- Holds the pivot of one finger lever on a motion-capture glove; 7,500 a year.
- Datum: the pivot axis, 11 mm above a 5 mm deck.
- Deck: two slots, 5.5 mm across and 4.8 mm long with R1.4 corners, centred 5.5 mm ahead of and behind the axis. Between them an M2.5 screw comes up from below, 2 mm behind the face on the lever's side.
- The screw's nut is a steel bar 9 x 2.5 mm with round edges, 4 mm wide. Its underside lies 4.3 mm above the deck.
- Pivot: a brass sleeve with a knurled shank, 4.62 mm in diameter before knurling and 4.8 mm long, set in with heat.
- The lever's mid-plane runs 2 mm outside the face. Worst pull at the pivot: 135 N upward.
- A rod passes overhead; stay below 7.5 mm above the axis.

The pull is upward and off to one side, so the bracket both stretches and bends. I cut it by laser from 5 mm acrylic, which is thick enough for the sleeve's shank, and drill the sleeve's hole afterwards for a true size. A 0.3 mm countersink leads the shank in.

The foot is 20 mm long. Two tabs, 3 mm long and 4.8 mm deep with chamfered tips, locate it in the deck and stay 0.2 mm above the deck's underside.

A T-slot takes screw and nut. Its pocket, 9.2 x 2.7 mm, has round ends like the nut, so there are no sharp corners to start a crack. Beside it 5.4 mm of sheet remains at each end. There 135 N gives 2.5 MPa of tension, and its 4.5 mm offset 13.5 MPa of bending. The pull also tilts the bracket on the foot's rear edge, 7 mm from the pull and 3 mm from the screw, so the nut holds 135 x 7 / 3 = 315 N. The nut's flat ends 3.25 mm from the middle, 4.05 mm inside the centre of each strip, so half of that, 157.5 N, also bends the strip in the plane of the sheet: about 26 MPa more, if the deck pushes back under the strips. Together that is 42 MPa before local peaks; acrylic breaks at about 70 MPa in a short pull. A peak of 1.7 times at the pocket's round ends would reach that, so the foot isn't proven yet: screw some brackets to a deck and pull them at the lever's mid-plane, well past 135 N, before the first batch is cut.

The top is rounded at R9.5 and ends 5 mm above the axis, clear of the rod.

The part in OpenSCAD (millimetres):

```openscad
// Bracket, drawn lying flat: the origin is on the pivot axis, y points up from the deck, and the face on the lever's side is at z = 5.

$fn = 96;
eps = 0.01;

DECK_T = 5;
BRACKET_T = 5;
M25_CLEAR = 2.7;
PIVOT_H = 11;  // above the deck
// length, height over the pivot, least upright part of its ends
BRACKET_L = 20;
BRACKET_CROWN = 5;
BRACKET_SIDE = 5;
TAB_L = 3;
TAB_AT = 5.5;
TAB_PLAY = 0.2;
TAB_LEAD = 0.6;
FOOT_NUT_L = 9;
FOOT_NUT_H = 2.5;
FOOT_NUT_AT = 4.3;
PIVOT_LEAD = 0.3;
SEAT_D = 4.6;  // in the bracket

function arc(c, r, from, to, n = 24) =
    [for (i = [0:n]) let (a = from + (to - from) * i / n) c + r * [cos(a), sin(a)]];

module crowned_plate() {
    half = BRACKET_L / 2;
    shoulder = BRACKET_SIDE - PIVOT_H;
    r = min(half - 0.5, BRACKET_CROWN - shoulder);
    polygon(concat(
        [[-half, -PIVOT_H], [half, -PIVOT_H]],
        arc([half - r, BRACKET_CROWN - r], r, 0, 90),
        arc([r - half, BRACKET_CROWN - r], r, 90, 180)
    ));
}

// top edge at y = 0, with a little extra to sink into the plate
module tab() {
    h = DECK_T - TAB_PLAY;
    polygon([
        [-TAB_L / 2, eps],
        [-TAB_L / 2, TAB_LEAD - h],
        [TAB_LEAD - TAB_L / 2, -h],
        [TAB_L / 2 - TAB_LEAD, -h],
        [TAB_L / 2, TAB_LEAD - h],
        [TAB_L / 2, eps]
    ]);
}

// T-slot for the foot's screw and its nut
module foot_slot() {
    pocket_h = FOOT_NUT_H + TAB_PLAY;
    pocket_l = FOOT_NUT_L + TAB_PLAY;
    pocket_y = FOOT_NUT_AT + pocket_h / 2;
    translate([-M25_CLEAR / 2, -eps])
        square([M25_CLEAR, pocket_y + eps]);
    hull()
        for (side = [-1, 1])
            translate([side * (pocket_l - pocket_h) / 2, pocket_y])
                circle(d = pocket_h);
}

module bracket_blank() {
    difference() {
        union() {
            crowned_plate();
            for (x = [-TAB_AT, TAB_AT])
                translate([x, -PIVOT_H])
                    tab();
        }
        translate([0, -PIVOT_H])
            foot_slot();
    }
}

module pivot_hole() {
    translate([0, 0, -eps])
        cylinder(d = SEAT_D, h = BRACKET_T + 2 * eps);
    translate([0, 0, BRACKET_T - PIVOT_LEAD])
        cylinder(r1 = SEAT_D / 2, r2 = SEAT_D / 2 + PIVOT_LEAD + eps, h = PIVOT_LEAD + eps);
}

module bracket() {
    difference() {
        linear_extrude(BRACKET_T)
            bracket_blank();
        pivot_hole();
    }
}

bracket();
```
